To fold a drone's arm, the operator pulls a sprung pin outward by 5 mm, often with gloves on; this is the part the fingers grip. The pin ends in a 3.9 mm stem with a shoulder, and beyond that an M3 thread up to 4.5 mm from the shoulder. The pin slides in a 10 mm barrel whose end is level with the shoulder at rest and must stop the inward travel. A hexagon flange, 16 mm across flats, lies 7 mm behind the barrel's end. The spring pulls with 3 to 6 N. The lock should be easy to spot, and 480 are needed each year.

A pull of 6 N asks little of the material; grip and a true run over the barrel matter more. I turn it from 6061 and anodise it red so that it is easy to find.

The grip is 14.5 mm across. Behind it the skirt narrows to 12.5 mm, which gives the fingertips an edge to pull on, and the outer end tapers to 10 mm.

A 10.5 mm bore, 6.5 mm deep, slides over the 10 mm barrel and keeps dirt off the stem. Its floor lands on the barrel's end and so stops the pin. The skirt then ends 0.5 mm short of the hexagon flange, so the two never touch first.

The M3 thread runs through the remaining 5 mm, more than the pin's thread needs, and the knob tightens against the stem's shoulder.

CAD program (FreeCAD, mm):

```python
"""Lock knob. z runs outward along the pin; at rest the barrel's end and the stem's shoulder lie at z = 10."""

import FreeCAD as App
import Part
from FreeCAD import Vector

LOCK_NECK = 10
KNOB_FROM, KNOB_TO, KNOB_D, KNOB_BORE = 3.5, 15, 14.5, 10.5
KNOB_OUTSIDE = [(KNOB_D / 2 - 1, KNOB_FROM), (KNOB_D / 2 - 1, 6), (KNOB_D / 2, 7), (KNOB_D / 2, 13), (5, KNOB_TO)]
UP, DOWN = Vector(0, 0, 1), Vector(0, 0, -1)


def spin(profile):
    """Revolves corners (radius, height) about the z axis."""
    points = [Vector(r, 0, z) for r, z in profile]
    face = Part.Face(Part.makePolygon(points + points[:1]))
    return face.revolve(Vector(0, 0, 0), UP, 360)


def solid_profile(outside):
    return [(0, outside[0][1]), *outside, (0, outside[-1][1])]


knob = spin(solid_profile(KNOB_OUTSIDE))
knob = knob.cut(Part.makeCylinder(KNOB_BORE / 2, LOCK_NECK, Vector(0, 0, LOCK_NECK), DOWN))
knob = knob.cut(Part.makeCylinder(3 / 2, KNOB_TO, Vector(0, 0, 0), UP))

result = knob.removeSplitter()
Part.show(result)
```
